Between a folding hinge and a motor housing, each arm of a crop-spraying drone needs a straight member that also hides the motor's leads.

Measured from its inner end:

- The hinge holds it in a round socket, 40.3 mm wide, from 0 to 50 mm. Glue fills the play there.
- The motor housing clamps it in a 40.2 mm bore, from 225 to 277 mm, where it bottoms.
- M3 screws enter from both sides, level with the axis, at 43, 234 and 246 mm.
- The rotor's axis is at 343 mm. It lifts with up to 197 N and turns with up to 7.6 N m.
- The motor must not tilt noticeably under thrust.
- Two 4.5 mm leads and one of 3 mm run inside and slide as the arm folds.
- Spray mist, washing, and knocks in transport.
- 800 a year.

Drawn tube does this job with a saw cut and six holes. The sockets set 40 mm outside diameter and 277 mm length; wall and material remain to choose.

With a 1.2 mm wall the section modulus is 1,378 mm³. The highest moment is at the hinge socket's mouth: 197 N × 0.293 m = 58 N m, which gives 42 MPa. 6061-T6 yields at about 275 MPa, so stiffness matters more than strength. Over the free length between the sockets, full thrust lifts the rotor by about 0.8 mm and tilts it by 0.2°.

The 3.7 mm holes give the M3 screws room, because the tube's ends, not the screws, set its place. They sit at the sides, where lift hardly stresses the wall. The 37.6 mm bore leaves the leads free to slide. They can rub along its sides, so the holes must be deburred inside, and the screws, which stand 0.8 mm into the bore, need smooth ends.

The tube is anodised against spray.

The model, in build123d:

```python
"""Arm tube."""

from build123d import *

WHEELBASE = 1520
HINGE_R = 395                                 # centre to the joint face of a hinge
ARM_L = WHEELBASE / 2 - HINGE_R               # joint face to the rotor's axis
TUBE_D, TUBE_WALL = 40, 1.2
PIN_HOLE = {3: 3.7, 4: 4.5}                   # in a tube that stops on its seat's floor and that a screw pins
SIDE_SCREW = 3                                # the thread of the screws that pin the arm tubes
HINGE_L = 72
HINGE_SEAT = 50
HINGE_SCREW = 7
SIDE_LEAN = 90
POD_NECK = 118
POD_TUBE_SEAT = 52
POD_SIDE_SCREWS = (9, 21)


def tube(d, wall, length):
    with BuildPart() as piece:
        with BuildSketch():
            Circle(d / 2)
            Circle(d / 2 - wall, mode=Mode.SUBTRACT)
        extrude(amount=length)
    return piece.part


TUBE_AT = HINGE_L - HINGE_SEAT                # where a tube ends, from the joint face
ARM_TUBE_L = ARM_L - POD_NECK + POD_TUBE_SEAT - TUBE_AT
ARM_SCREWS = [HINGE_SEAT - HINGE_SCREW, *[ARM_TUBE_L - POD_TUBE_SEAT + along for along in POD_SIDE_SCREWS]]


def leaning(lean):
    """Two frames about an arm's axis X, whose Z leans from the top to each side."""
    return [Rot(side * lean, 0, 0) for side in (-1, 1)]


def tube_holes(along, lean):
    return [Pos(0, 0, along) * Rot(0, -90, 0) * side * Pos(0, 0, TUBE_D / 2) for side in leaning(lean)]


ARM_TUBE_HOLES = [hole for along in ARM_SCREWS for hole in tube_holes(along, SIDE_LEAN)]
length = ARM_TUBE_L
holes = ARM_TUBE_HOLES

with BuildPart() as piece:
    add(tube(TUBE_D, TUBE_WALL, length))
    with Locations(*holes):
        Cylinder(PIN_HOLE[SIDE_SCREW] / 2, 4 * TUBE_WALL, mode=Mode.SUBTRACT)

result = piece.part
```
